A pallet truck's forks rise when a bracket in each fork swings its load rollers down. Two levers per bracket turn the push rod's thrust into that swing. Design the lever.

From the pivot, rearward and upward:

- Pivot: a fixed, hard 20 mm pin. The lever swings 56° on it, without greasing.
- Push rod's pin: 20 mm, 3.2 mm forward and 30.3 mm up. Each lever takes 21 kN there.
- A 32 mm round bar, 70 mm rearward and 5 mm up, joins both levers to the arms that hold the rollers. The roller axle is 135 mm from the pivot and loads each lever with 4.7 kN. The rollers on it, 74 mm across, turn right behind the levers, with their axis 65 mm from the bar's.
- Lowered, the fork's top sheet is 48 mm above the pivot and the floor 31 mm below.
- Sideways, the lever has the space from 35 to 64 mm off the fork's middle.

A year's trucks take 600.

Three bores in one plane make this a flat plate, laser-cut from S355. It is 25 mm thick, which leaves play in the 29 mm space and keeps the pins' pressure low: 21 000/(20 × 25) = 42 MPa at the push rod's pin.

The pivot must run ungreased, so its bore is 23 mm for a pressed-in, PTFE-lined bush, 20 mm inside and as long as the lever is thick.

The outline is a band round three circles. The one at the push rod's pin has a radius of 16.5 mm, which passes 1 mm under the fork's top sheet. The one round the bar has 23 mm and stays 13 mm off the floor and 5 mm off the rollers. Halfway between pivot and bar the lever is about 56 mm high, and bends at 4.7 kN × 100 mm/13 000 mm³ = 36 MPa.

Through 25 mm a laser's cut tapers too much for a fit, so the three holes are cut small and bored. The bar's hole has 0.2 mm play for assembly before welding. The pivot and pin bores are reamed afterwards, so both levers line up.

The part in CadQuery (millimetres):

```python
"""Bracket lever. Its origin is the pivot in the fork; x points rearward, y up."""

import math
import cadquery as cq

KNUCKLE = 30.5
KNUCKLE_ANGLE = 6
PIVOT = (1290, 31)
KNUCKLE_PIN = (PIVOT[0] - KNUCKLE * math.sin(math.radians(KNUCKLE_ANGLE)), PIVOT[1] + KNUCKLE * math.cos(math.radians(KNUCKLE_ANGLE)))
YOKE_T = 25
PIVOT_BOSS = 19
ARM_BOSS = 23
TIE = (PIVOT[0] + 70, PIVOT[1] + 5)
TIE_D = 32
TIE_PLAY = 0.2
PIN_D = 20
BUSH_OD = 23
LEAD_IN = 0.5  # reamed H7


def polar(r, angle, centre=(0, 0)):
    return centre[0] + r * math.cos(math.radians(angle)), centre[1] + r * math.sin(math.radians(angle))


def seen_from(origin, point):
    return point[0] - origin[0], point[1] - origin[1]


def band_round(circles):
    """A band laid counter-clockwise round circles (x, y, radius)."""
    runs = []
    for (x0, y0, r0), (x1, y1, r1) in zip(circles, circles[1:] + circles[:1]):
        runs.append(math.degrees(math.atan2(y1 - y0, x1 - x0) - math.acos((r0 - r1) / math.hypot(x1 - x0, y1 - y0))))
    band = cq.Workplane("XY")
    for k, (x, y, r) in enumerate(circles):
        turn = (runs[k] - runs[k - 1]) % 360
        start, middle, end = (polar(r, runs[k - 1] + turn * f, (x, y)) for f in (0, 0.5, 1))
        band = band.lineTo(*start) if k else band.moveTo(*start)
        band = band.threePointArc(middle, end)
    return band.close()


knuckle, tie = seen_from(PIVOT, KNUCKLE_PIN), seen_from(PIVOT, TIE)
lever = (
    band_round([(0, 0, PIVOT_BOSS), (*tie, ARM_BOSS), (*knuckle, 16.5)])
    .extrude(YOKE_T)
    .pushPoints([(0, 0)])
    .circle(BUSH_OD / 2)
    .cutBlind(YOKE_T)
    .pushPoints([knuckle])
    .circle(PIN_D / 2)
    .cutBlind(YOKE_T)
)

# Chamfers both mouths of the reamed bores; the bar's hole isn't.
lever = lever.edges("%CIRCLE").filter(lambda e: e.IsClosed()).chamfer(LEAD_IN)
lever = lever.pushPoints([tie]).circle((TIE_D + TIE_PLAY) / 2).cutBlind(YOKE_T)

result = lever
```
